Right half of the rear module of a folding toy car. It holds the drive and meets its left half at y = 0; 50,000 a year.

Datum: rear axle x = 0, forward positive; floor z = 0; y = distance to the right; mm.
- Axle: 5 mm hexagon steel at z 47.5. A greased plastic bush, 8 across and 5 long, with a flange, sits on the hexagon and turns with it in this half. The wheel's hub starts at y 78.4, and the tyre's middle is at y 101.
- Motor: 24 across, 27 long, axis along y at (-34, z 43.2), from y 1 to 28.
- Two 2 mm gear pins at (-20.7, z 50) and (-12, z 38.5). They reach y 4 in this half; their gears lie left of the joint.
- Heel hinge: 4 mm pin at (40.3, z 49.3). The leg's inner boss starts at y 24.5.
- A timing link, y 21 to 24 with a 5.7 hole, pivots 6 ahead of the hinge and 7 below it. It pulls upward with up to 240 N.
- When the car lies flat, the body's rear edge comes down just behind the hinge with up to 150 N, within y 16.
- Wheel load: 78 N upward.
- The leads of the motor and the tail lamps come in at the hinge. Those of the lamps pass out through the back at z 52.8, within y 17.
- The rear wing's strut lies on the side wall, with a 2.6 mm screw at (-46, z 59) and a 3 mm peg at (-47.5, z 50).
- In the joint sit the exhaust pods' key, 8 x 5, in the top from x -33 to -25, and the nozzle block's two 5 mm spigots, in the back at z 58.5 and 47.

Motor, gears and axle must keep their distances, so this one ABS half seats the motor and one end of the axle and of each gear pin. The left half holds their other ends, and centres on this half's screw posts. This half parts at y = 0, and the drive is laid in from the open side.

The axle decides the shape. With its bush in the side wall at y 32, a 78 N wheel load on 69 mm of overhang would stress it to about 410 MPa, close to yield. So a ribbed hollow cone carries the bush out to y 77. The overhang falls to 26 mm and the stress to 156 MPa.

Inside, a cup holds the motor, posts hold the gear pins, and a rib stops the axle's gear from sliding to the right.

A tongue reaches forward to the heel hinge, with a bored boss and a 5.5 mm peg for the timing link. On the peg, 240 x 1.75 = 420 N mm gives 26 MPa. Behind the hinge its top runs on into a sloping saddle. Each half gives it 16 mm of width, and the body's edge rests there. A hole in the tongue lets the leads in.

Hollows, posts and cone all draw along y. Three posts take the screws that join the halves.

The model, in FreeCAD:

```python
"""Rear housing right. Here y runs to the left, so this half lies at negative y."""

import math
import FreeCAD as App
import Part
from FreeCAD import Vector

WALL, DRAFT, PIN_DRAFT = 1.8, 1.0, 0.6
PILOT = 2.0
POST = 5.4
PEG = 5.5
ROD_THICK = 3.0
PEG_PILOT = 1.85
HINGE_PIN = 4.0
GEAR_PIN = 2.0
PLAY = 0.25
LEAD = 0.4  # lead-in chamfer of pegs and bores
CORNER, ROOT = WALL / 2, 0.6  # inside radii between the walls of a shell, and at the roots of ribs and bosses
SHUT_DRAFT = 3
TYRE_D = 95
AXLE_Z = TYRE_D / 2
WHEELBASE = 170
FOOT = (-23, 60)  # the body's pivot on the front module; here and in FOLD, x counts from the front axle and z from the floor, with the car lying flat
FOLD = (-124, 55)
FOLD_ARM, REAR_LINK = 56, 58
TORSO_RISE = 58
FOLD_ARM_RISE = 40
LINK_LEAN = 6
HEEL_LINK_PEGS = ((3, -10.5), (6, -7))  # fold arm, rear module
ROD_Y = 21


def polar(origin, radius, angle):
    return (origin[0] + radius * math.cos(math.radians(angle)), origin[1] + radius * math.sin(math.radians(angle)))


def plus(a, b):
    return (a[0] + b[0], a[1] + b[1])


def bearing(a, b):
    return math.degrees(math.atan2(b[1] - a[1], b[0] - a[0]))


def frame(at, angle=0):
    return App.Placement(Vector(at[0], 0, at[1]), App.Rotation(Vector(0, 1, 0), -angle))


def seen(place, point):
    """Where a point (x, z) of a link lies in the product."""
    spot = place.multVec(Vector(point[0], 0, point[1]))
    return (spot.x, spot.z)


IN_TORSO = frame(FOOT, -TORSO_RISE) * frame((-FOOT[0], -FOOT[1]))
IN_FOLD_ARM = frame(seen(IN_TORSO, FOLD), FOLD_ARM_RISE)
KNEE = (-FOLD_ARM, 0)
IN_LINK = frame(seen(IN_FOLD_ARM, KNEE), -LINK_LEAN)
LINK_FOOT = (0, -REAR_LINK)
HEEL = plus(seen(IN_LINK, LINK_FOOT), (WHEELBASE, 0))
MODULE = 0.6
SMALL = 12
MID_WHEEL = 36
AXLE_WHEEL = 38
DRIVE_PINION = 11
DRIVE_WHEEL = 39


def centres(a, b):
    return MODULE * (a + b) / 2


AXLE = (0, AXLE_Z)
DRIVE_SECOND = polar(AXLE, centres(SMALL, AXLE_WHEEL), 217)
DRIVE_FIRST = polar(DRIVE_SECOND, centres(SMALL, MID_WHEEL), 127)
DRIVE_MOTOR = polar(DRIVE_FIRST, centres(DRIVE_PINION, DRIVE_WHEEL), 207)
DRIVE_MOTOR_Y = -1
MOTOR_260 = dict(d=24, length=27)


def outline(*corners):
    """A sketch through corners (u, v) or (u, v, radius). Like every sketch here, it can be drawn inset."""
    def sketch(inset=0.0):
        points = [Vector(c[0], c[1], 0) for c in corners]
        sense = math.copysign(1, sum(a.cross(b).z for a, b in zip(points, points[1:] + points[:1])))
        stops = []
        for k, corner in enumerate(corners):
            a = (points[k] - points[k - 1]).normalize()
            b = (points[(k + 1) % len(points)] - points[k]).normalize()
            at = points[k] + Vector(-a.y - b.y, a.x + b.x, 0) * (sense * inset / (1 + a.dot(b)))
            if len(corner) == 2:
                stops.append([at])
                continue
            radius = max(corner[2] - inset * math.copysign(1, sense * a.cross(b).z), 0.3)
            half = a.getAngle(b) / 2
            reach = radius * math.tan(half)
            stops.append([at - a * reach, at + (b - a).normalize() * (radius * (1 / math.cos(half) - 1)), at + b * reach])
        return joined(stops)
    return sketch


def joined(stops):
    edges = []
    for stop, following in zip(stops, stops[1:] + stops[:1]):
        if len(stop) == 3:
            edges.append(Part.Arc(*stop).toShape())
        edges.append(Part.LineSegment(stop[-1], following[0]).toShape())
    return Part.Wire(edges)


def belt(*circles):
    """A sketch drawn tight round circles (u, v, radius), listed anticlockwise."""
    def sketch(inset=0.0):
        leave = [bearing(a, b) - math.degrees(math.acos((a[2] - b[2]) / math.dist(a[:2], b[:2]))) for a, b in zip(circles, circles[1:] + circles[:1])]
        return joined([[Vector(*polar(c, c[2] - inset, leave[k - 1] + f * ((leave[k] - leave[k - 1]) % 360)), 0) for f in (0, 0.5, 1)] for k, c in enumerate(circles)])
    return sketch


def disc(at, d):
    return lambda inset=0.0: Part.Wire([Part.makeCircle(d / 2 - inset, Vector(at[0], at[1], 0))])


def box(u0, u1, v0, v1, *radius):
    return outline((u0, v0, *radius), (u1, v0, *radius), (u1, v1, *radius), (u0, v1, *radius))


def moved(corners, to=(0, 0), angle=0):
    return [(*polar(to, math.hypot(c[0], c[1]), bearing((0, 0), c) + angle), *c[2:]) for c in corners]


def upright(wire, level):
    """Stands a sketch square to the y axis: it takes (x, z)."""
    return wire.transformed(App.Placement(Vector(0, level, 0), App.Rotation(Vector(1, 0, 0), 90)).toMatrix())


def pad(sketch, start, end, draft=DRAFT, inset=0.0, edge=0.0):
    """Extrudes a sketch along y. It shrinks toward the end by the draft; edge chamfers that end."""
    depth, slope = abs(end - start), math.tan(math.radians(draft))
    levels = [(start, inset)]
    if edge:
        levels.append((end - math.copysign(edge, end - start), inset + slope * (depth - edge)))
    levels.append((end, inset + slope * depth + edge))
    return Part.makeLoft([upright(sketch(by), level) for level, by in levels], True, True)


def slab(sketch, start, end, inset=0.0):
    """Extrudes along z without draft: across the pull of the mould, or no deeper than a wall."""
    face = Part.Face(sketch(inset))
    face.translate(Vector(0, 0, start))
    return face.extrude(Vector(0, 0, end - start))


def pocket(sketch, mouth, floor, inset=0.0, radius=CORNER):
    """A drafted hollow whose floor runs into its sides with a radius."""
    hollow = pad(sketch, mouth, floor, inset=inset)
    return hollow.makeFillet(radius, [e for e in hollow.Edges if abs(e.CenterOfMass.y - floor) < 1e-4])


def boss(at, d, root, tip, edge=0.0):
    """A round boss, d at the tip and drafted toward the root; cut, it is a cored well, d at the floor."""
    grown = d + 2 * abs(tip - root) * math.tan(math.radians(PIN_DRAFT))
    return pad(disc(at, grown), root, tip, PIN_DRAFT, edge=edge)


def lead_in(at, d, mouth, inward):
    """Chamfers the mouth of a bore; inward is the sense in which it runs."""
    return pad(disc(at, d + 2 * LEAD), mouth, mouth + inward * 1.5 * LEAD, 45)


def pilot(at, mouth, floor, d=PILOT):
    return pad(disc(at, d), mouth, floor, PIN_DRAFT)


BUSH_D = 8
TONGUE_HALF = 20.3
REAR_BODY_HALF, REAR_BACK, REAR_TOP, CONE_Y, REAR_TIES, REAR_TIE_Y = 32, -52, 65, 76.9, [(17, 57.5), (17, 34), (-37.5, 58.4)], (-16, -16, 1.2)
REAR_BELLY = (-8, 24)  # the housing's lowest place, where it is gated
STRUT_SCREW = (-46, 59)
STRUT_PEG = (-47.5, 50)
POD_KEY = (-33, -25, -2.5, 2.5, 2)
NOZZLE_SCREWS = [(0, 58.5), (0, 47)]
TAIL_SLOT_Z = 52.75
TONGUE_R, SADDLE_HALF, SADDLE_SLOPE, SADDLE_LENGTH, CREST_R = 13.5, 16, 24, 14, 3  # the tongue's round runs on into a saddle, on which the body's rear edge rests
CREST = polar(polar(HEEL, TONGUE_R - CREST_R, 90 - SADDLE_SLOPE), SADDLE_LENGTH, 180 - SADDLE_SLOPE)
IN_LEAD_WAY = frame(polar(HEEL, TONGUE_R, 50), -40)  # the leads leave the tongue midway in the rear link's swing, along z
DRIVE_GEAR_Y, DRIVE_PIN = (3, 9), (-4, 32)  # the wheels' right faces; where the pins start, and their length
DRIVE_POST, AXLE_GEAR_Y = 4.2, (DRIVE_GEAR_Y[1] + 4 + 3 * PLAY, DRIVE_GEAR_Y[1] + 11)  # the axle gear lies between a rib of each half

wall_y = REAR_BODY_HALF - 1
body = outline((REAR_BACK, REAR_TOP, 3), (22, REAR_TOP, 6), (26, 50, 10), (24, 28, 6), (*REAR_BELLY, 20), (REAR_BACK, 26, 8))
tip, neck = (*HEEL, TONGUE_R), (15, 46, 14)
tongue, saddle = belt(tip, neck), belt(tip, (*CREST, CREST_R), neck)
thrust_rib = box(-1.4, 1.4, AXLE_Z + 7.4, REAR_TOP - 0.7)

housing = pad(body, 0, -REAR_BODY_HALF, edge=1.2)
housing = housing.fuse(pad(tongue, 0, -TONGUE_HALF)).removeSplitter()
housing = housing.fuse(pad(saddle, 0, -SADDLE_HALF)).removeSplitter()
housing = housing.fuse(pad(disc(AXLE, 33), -wall_y, -(CONE_Y - 8), 7.5))
housing = housing.fuse(boss(AXLE, 12, -(CONE_Y - 9), -CONE_Y))
for angle, reach in ((0, 21), (60, 18), (120, 18), (180, 18), (270, 18)):  # ribs along the cone
    rib = pad(box(5, 22, -1, 1), -wall_y, -(CONE_Y - 8.5), 0.5)
    rib = rib.common(slab(outline((9, -25), (reach, -25), (reach, -wall_y), (reach - 4.6, -(CONE_Y - 10)), (9, -(CONE_Y - 7))), -2, 2))
    housing = housing.fuse(rib.transformed(frame(AXLE, angle).toMatrix()))
housing = housing.removeSplitter()
housing = housing.cut(pocket(body, 0, -(REAR_BODY_HALF - 2), inset=WALL, radius=ROOT))

# Ties a boss to the wall that it stands close to, so that the mould needs no thin steel there
cx, cz = REAR_TIES[2]
web = pad(box(cx - 2, cx + 2, cz, cz + 15), -wall_y, 0, PIN_DRAFT)
web = web.common(pad(body, 0, -REAR_BODY_HALF, inset=WALL / 2))
housing = housing.fuse(web).removeSplitter()

housing = housing.cut(pocket(tongue, 0, -(TONGUE_HALF - 2), inset=WALL))
housing = housing.cut(pocket(saddle, 0, -(SADDLE_HALF - WALL), inset=WALL))
cone = pad(disc(AXLE, 33), -(wall_y - 2), -(CONE_Y - 10), 7.5, inset=WALL - 0.3)
cone = cone.cut(boss(DRIVE_SECOND, 4.9, -(CONE_Y - 10), -(wall_y - 2)))
cone = cone.cut(pad(thrust_rib, -(CONE_Y - 10), -(AXLE_GEAR_Y[1] + PLAY), 0.5))
housing = housing.cut(cone)
housing = housing.cut(boss(AXLE, BUSH_D + 0.02, -CONE_Y, -(CONE_Y - 11)))

# Heel bearing, the heel link's peg and the way for the leads
heel_root, seat = -(TONGUE_HALF - 1), -(ROD_Y - PLAY)
rod_end = -(ROD_Y + ROD_THICK + PLAY)
peg = plus(HEEL, HEEL_LINK_PEGS[1])
housing = housing.fuse(boss(HEEL, 8, heel_root, -12))
housing = housing.fuse(boss(HEEL, 6.8, heel_root, rod_end))
housing = housing.fuse(boss(peg, PEG + 2, heel_root, seat))
housing = housing.fuse(boss(peg, PEG, seat, rod_end, edge=LEAD)).removeSplitter()
housing = housing.cut(pilot(peg, rod_end, rod_end + 6.5, PEG_PILOT))
housing = housing.cut(boss(HEEL, HINGE_PIN + 0.2, -11, -25))
housing = housing.cut(lead_in(HEEL, HINGE_PIN + 0.2, rod_end, 1))
housing = housing.cut(Part.makeCylinder(1.8, 6, Vector(0, 0, -4)).transformed(IN_LEAD_WAY.toMatrix()))

# Motor seat, gear posts and the ribs that keep the axle gear in mesh
housing = housing.fuse(boss(DRIVE_MOTOR, MOTOR_260["d"] + 3, -wall_y, -8)).removeSplitter()
housing = housing.cut(boss(DRIVE_MOTOR, MOTOR_260["d"] + 0.22, 0, DRIVE_MOTOR_Y - MOTOR_260["length"]))
housing = housing.cut(boss(DRIVE_MOTOR, 10.4, 0, -REAR_BODY_HALF + 1.6))
housing = housing.cut(pad(outline(*moved([(0, -3.2), (15, -3.2), (15, 3.2), (0, 3.2)], DRIVE_MOTOR, -40)), 0, -REAR_BODY_HALF + 1.8, 0.5, inset=-0.25))
housing = housing.fuse(boss(DRIVE_FIRST, DRIVE_POST, -wall_y, DRIVE_GEAR_Y[0] - PLAY))
housing = housing.fuse(boss(DRIVE_SECOND, DRIVE_POST - 0.3, -wall_y, DRIVE_GEAR_Y[1] - PLAY))
housing = housing.fuse(pad(thrust_rib, -wall_y, 0, 0.5, inset=0.35))
housing = housing.fuse(pad(box(-0.75, 0.75, AXLE_Z + 8.1, AXLE_Z + 15), 0, AXLE_GEAR_Y[0] - PLAY, 0.5)).removeSplitter()

for at in NOZZLE_SCREWS:
    housing = housing.cut(Part.makeCylinder(5.1 / 2, 3.2, Vector(REAR_BACK - 1, at[0], at[1]), Vector(1, 0, 0)))
housing = housing.cut(pad(box(REAR_BACK - 2, REAR_BACK + 3.4, TAIL_SLOT_Z - 1.85, TAIL_SLOT_Z + 1.85), 0, -17, SHUT_DRAFT))
for at in (DRIVE_FIRST, DRIVE_SECOND):
    housing = housing.cut(boss(at, GEAR_PIN + 0.05, 12, DRIVE_PIN[0] - 0.2))

# Screw posts; a tall post is cored from behind as well
for at, meet in zip(REAR_TIES, REAR_TIE_Y):
    tall = meet + wall_y > 18
    housing = housing.fuse(boss(at, POST, -wall_y, meet)).removeSplitter()
    housing = housing.cut(pilot(at, meet, meet - 10 if tall else -wall_y + 0.8))
    if tall:
        housing = housing.cut(boss(at, 2.8, -wall_y - 3, meet - 10))

housing = housing.fuse(boss(STRUT_SCREW, POST, -wall_y, -25)).removeSplitter()
housing = housing.cut(pilot(STRUT_SCREW, -REAR_BODY_HALF, -25))
housing = housing.cut(Part.makeCylinder(3.2 / 2, REAR_BODY_HALF - 29, Vector(STRUT_PEG[0], -29, STRUT_PEG[1]), Vector(0, -1, 0)))
housing = housing.cut(slab(box(*POD_KEY), REAR_TOP - 2.2, REAR_TOP + 1, inset=-0.05))

result = housing.removeSplitter()
Part.show(result)
```
